Both ends of every shock on the robot need something to swing on. Each end has an eye, 8.02 bore and 9.8 wide. It hangs beside a flat, tapped face, and its middle must stand 7 off that face. An M5 screw with a washer, 10 across, runs through into the thread and is tightened to 5 kN. That clamping must not pinch the eye, which swings by up to about 10 degrees all day.

A hard knock on the wheel sends about 1,400 N along the shock, square to the screw. Expect salt water and grit, and no grease. Eight per robot, 2,400 a year.

The screw has to be tight and the eye free, so a rigid tube takes the clamping. Its journal is 10 long for an eye of 9.8, which leaves 0.2 of play. At 7.96 across, it runs in the 8.02 bore.

A flange, 12 across and 2 thick, is turned in one with it. It puts the eye's middle at 2 + 5 = 7 off the face and gives the tube a broad foot. The knock tips it with 1,400 x 7 = 9.8 N m, and the clamped foot tips over only at 5,000 x 6 = 30 N m.

The 5.2 bore clears the screw and leaves a wall of 1.4. Clamping gives 5,000 / 28.5 mm² = 175 MPa, and about 235 at the chamfered end. That is near the yield of soft 303. The knock also bends the journal where it meets the flange: 1,400 x 5 / 40.5 mm³ = 173 MPa, which makes about 350 with the clamping's 175. So the bar must be cold-drawn, with a yield of at least 400. Stainless needs no plating, but the sulphur that makes 303 easy to turn also lets salt water pit it. Salt water is expected here, so 303 is the wrong steel: the bar must change to 316, cold-drawn to the same yield.

CAD program (FreeCAD, mm):

```python
"""Shock sleeve."""

import FreeCAD as App
import Part
from FreeCAD import Vector

SHOULDER = 10
EYE_D, SLEEVE_BORE, SLEEVE_FLANGE_D, SLEEVE_FLANGE_T = 8, 5.2, 12, 2  # each eye turns on a flanged sleeve that an M5 screw clamps with 5 kN


def shock_sleeve_profile():
    """Outside, from the screw's end: journal and flange."""
    r, top = EYE_D / 2 - 0.02, SLEEVE_FLANGE_T + SHOULDER
    return [(r - 0.3, top), (r, top - 0.3), (r, SLEEVE_FLANGE_T), (SLEEVE_FLANGE_D / 2, SLEEVE_FLANGE_T), (SLEEVE_FLANGE_D / 2, 0)]


profile = [(SLEEVE_BORE / 2, SLEEVE_FLANGE_T + SHOULDER), *shock_sleeve_profile(), (SLEEVE_BORE / 2, 0)]

points = [Vector(x, 0, z) for x, z in profile]
face = Part.Face(Part.makePolygon(points + points[:1]))
result = face.revolve(Vector(0, 0, 0), Vector(0, 0, 1), 360)

Part.show(result)
```
